Inside a robot arm's smallest joint, this piece passes the gear's torque, 19 N m at its peak, to the next link, and 180 are needed a year. From the joint housing's end face, outward positive, it runs in a crossed roller bearing 20 × 36 × 8 mm from −9 to −1 mm and under a 25 mm lip seal from −0.5 to 3.5 mm, where the joint's fixed lip ends too; the gear's flexible cup lies against its inner end at −9 mm with a boss 24 mm across, a centre hole of 11 mm and eight M2.5 clearance holes on a 15 mm circle. The link slides on with a 48 mm bore from 4 mm outward, as far as its seat at 11 mm, and has either four M3 holes on a 37 mm circle at 45° or radial M2.5 holes at 8 mm, 15° to each side of those, while a 3.4 mm cable in an 8 mm tube that turns with the output passes through the middle, and grinding dust lies outside.

One flange serves both kinds of link, so it has both sets of threads: four M3 through its 7 mm thickness, and eight radial M2.5 that straddle them. Under a hollow link with radial screws the M3 holes aren't needed, and left empty they would let dust from the 0.5 mm slit behind the flange into the link. There I close each with an M3 × 5 set screw in threadlocker before the link goes on. Flush with the outer face, it ends 2 mm short of the slit.

From the outside inward it steps down: 48 mm for the link, 25 mm for the seal, 20 mm for the bearing, and an 11 mm spigot that centres the gear's cup. The cup's 24 mm boss overlaps the bearing's inner ring. Its eight screws therefore keep the ring on its seat, and no extra nut is needed. At the peak each has to hold 19 N m / 7.5 mm / 8 = 317 N across its axis. Friction does that: at 0.15, on faces free of grease, each screw must clamp with 317 N / 0.15 = 2.1 kN. An M2.5 of class 12.9 gives about 2.5 kN, one of class 8.8 only 1.5 kN, so they must be 12.9. That pull is why I choose 7075-T6 for the short threads.

Bearing seat, hub and rim are turned in one chucking, so they run true. Bare aluminium would wear under a dusty lip. The hub is hard anodised and polished to Ra 0.4, with the fits masked.

The tube is glued into an 8 mm bore. Beyond it the 7 mm hole opens to 23 mm in a 45° cone, so that the cable can bend. On a sharp corner a taut cable would chafe as the joint turns, so both ends of the cone are rounded to 2 mm, which widens its mouth to 24.7 mm.

The model, in CadQuery:

```python
"""Wrist output flange. The lip seal runs on its hub, which is hard anodised and polished."""

import cadquery as cq

PITCH = {2.5: 0.45}  # ISO 261 coarse
SLIP = 0.04
BOND = 0.04
INNER_FIT = 0.01
CLOSE = 0.02  # play of what is centred, and of dowels; their grip too
LEAD_IN = 0.4


class WRIST:
    """One size of cartridge. Its axis is z, the output faces +z, and z = 0 is the end face of the housing that it slides into."""

    d = 48  # housing's bore
    count = 4  # screws in each circle
    roller = (20, 36, 8)  # crossed roller bearing: bore, outside, width
    seal = (25, 32, 4)  # lip seal in front of it: hub, bore, width
    boss = (24, 3.2, 15, 2.5, 8)  # flexspline's boss: diameter, thickness, bolt circle, thread, screw length
    side = (2.5, 6, 4)  # radial screws: thread, length, distance from the end face
    out = (7, 37, 3)  # output flange: thickness, bolt circle, thread
    phase = 45


BOSS_SCREWS, BOSS_SPIGOT = 8, (11, 2.5)  # the spigot centres the flexspline on the output flange
RADIAL_PAIR = 15  # the radial screws stand in pairs, so many degrees to each side
FLANGE_BACK = 4
ROLLER_FRONT = -1
TUBE_D, TUBE_BORE, TUBE_TOP = 8, 7, -1
CONE_ROUND = 2  # at both ends of the cable's cone, so that a taut cable doesn't chafe


def rims(*places):
    """Picks the circular edges at (diameter, z)."""
    return lambda e: any(abs(e.radius() - d / 2) < 1e-3 and abs(e.Center().z - z) < 1e-3 for d, z in places)


def tap(m, depth):
    """A blind tapped hole with its core, from the origin along +z."""
    core = cq.Workplane().circle((m - PITCH[m]) / 2).extrude(depth + 2 * PITCH[m])
    return cq.Workplane().circle(m / 2).extrude(depth).union(core)


j = WRIST
roller_back = ROLLER_FRONT - j.roller[2]
flange_front = FLANGE_BACK + j.out[0]

hub, roller = j.seal[0], j.roller[0] + INNER_FIT
spigot, tip = BOSS_SPIGOT[0] - CLOSE, roller_back - BOSS_SPIGOT[1]

# half section, through corners (diameter, z)
corners = [
    (TUBE_D + BOND, tip),
    (TUBE_D + BOND, TUBE_TOP),
    (TUBE_BORE, TUBE_TOP),
    (TUBE_BORE, flange_front - 8),
    (TUBE_BORE + 16, flange_front),
    (j.d - SLIP, flange_front),
    (j.d - SLIP, FLANGE_BACK),
    (hub, FLANGE_BACK),
    (hub, ROLLER_FRONT),
    (roller, ROLLER_FRONT),
    (roller, roller_back),
    (spigot, roller_back),
    (spigot, tip),
]
p = (
    cq.Workplane("XZ")
    .polyline([(d / 2, z) for d, z in corners])
    .close()
    .revolve(360, (0, 0, 0), (0, 1, 0))
)
p = p.edges("%CIRCLE").filter(rims((TUBE_BORE, flange_front - 8), (TUBE_BORE + 16, flange_front))).fillet(CONE_ROUND)
p = p.edges("%CIRCLE").filter(rims((j.d - SLIP, flange_front), (hub, ROLLER_FRONT))).chamfer(LEAD_IN)
p = p.edges("%CIRCLE").filter(rims((TUBE_D + BOND, tip), (roller, roller_back), (spigot, tip))).chamfer(0.3)

boss_tap = tap(j.boss[3], j.boss[4] - j.boss[1] + 2 * PITCH[j.boss[3]]).translate((j.boss[2] / 2, 0, roller_back))
for k in range(BOSS_SCREWS):
    p = p.cut(boss_tap.rotate((0, 0, 0), (0, 0, 1), 360 * k / BOSS_SCREWS))

# under a hollow link, set screws close these against dust
p = p.cut(
    cq.Workplane("XY", origin=(0, 0, flange_front))
    .polarArray(j.out[1] / 2, j.phase, 360, j.count)
    .circle(j.out[2] / 2)
    .extrude(-j.out[0])
)

# the radial screws that hold a collar on an output flange
collar_tap = (
    tap(j.side[0], j.side[1] - 1)
    .rotate((0, 0, 0), (0, 1, 0), -90)
    .translate((j.d / 2, 0, FLANGE_BACK + j.side[2]))
)
for aside in (-RADIAL_PAIR, RADIAL_PAIR):
    for k in range(j.count):
        p = p.cut(collar_tap.rotate((0, 0, 0), (0, 0, 1), j.phase + aside + 360 * k / j.count))

result = p
```
